- Bearing for a small hand-turned camshaft in the wall of an iron brake drum.
- Datum: a 20 mm spot face on the drum, z = 0, with z outward. The wall behind it is 5 mm thick and tapped M14 × 1.
- Camshaft: 9.95 mm journal. A 12 mm head sits inside the drum, and a retaining ring sits outside; 13.5 mm lies between them.
- Camshaft and bearing go in from outside as one unit.
- The cam pushes sideways with 550 N, about 10 mm inside z = 0, a few times a year.
- Must be tightened with a common spanner.
- Dust inside, splashes outside.
- 6,000 a year.

Hexagon bar, 17 mm across flats, gives the spanner faces without milling. Its corners measure 19.6 mm and stay inside the 20 mm spot face. Free-cutting steel suits the thread and is enough for a bearing that turns a few times a year.

The M14 × 1 hole is about 12.9 mm at its crests, so the cam's 12 mm head passes through it. The cam is put into the bush first, and both are screwed in together.

The threaded end is 5.4 mm long and stands 0.4 mm proud inside the wall, so the cam's head runs against the bush and never on the iron. An undercut below the hexagon lets it seat flat.

With the 8 mm head the 10 mm bore is 13.4 mm long, which leaves at least 0.1 mm of end play. That length also steadies the cam, whose load lies outside the bearing.

The model, in CadQuery:

```python
"""Release bush."""

from math import cos, radians
import cadquery as cq

BUSH_FLATS = 17
BUSH_HEAD_L = 8
BUSH_THREAD = 14
BUSH_L = 5.4
CAM_D = 10

BUSH_OUTSIDE = [(BUSH_THREAD / 2 - 0.6, -BUSH_L), (BUSH_THREAD / 2, -BUSH_L + 0.6), (BUSH_THREAD / 2, -1.5),
                (BUSH_THREAD / 2 - 0.7, -1.5), (BUSH_THREAD / 2 - 0.7, 0), (BUSH_FLATS / 2 + 2, 0),
                (BUSH_FLATS / 2 + 2, BUSH_HEAD_L - 1.3), (BUSH_FLATS / 2 - 0.2, BUSH_HEAD_L)]
BUSH_BORE = [(CAM_D / 2 + 0.2, BUSH_HEAD_L), (CAM_D / 2, BUSH_HEAD_L - 0.2),
             (CAM_D / 2, -BUSH_L + 0.3), (CAM_D / 2 + 0.3, -BUSH_L)]

turned = (
    cq.Workplane("XZ")
    .polyline(BUSH_OUTSIDE + BUSH_BORE)
    .close()
    .revolve(360, (0, 0, 0), (0, 1, 0))
)

bush = (
    cq.Workplane("XY")
    .workplane(offset=-BUSH_L)
    .polygon(6, BUSH_FLATS / cos(radians(30)))
    .extrude(BUSH_L + BUSH_HEAD_L)
    .intersect(turned)
)

result = bush
```
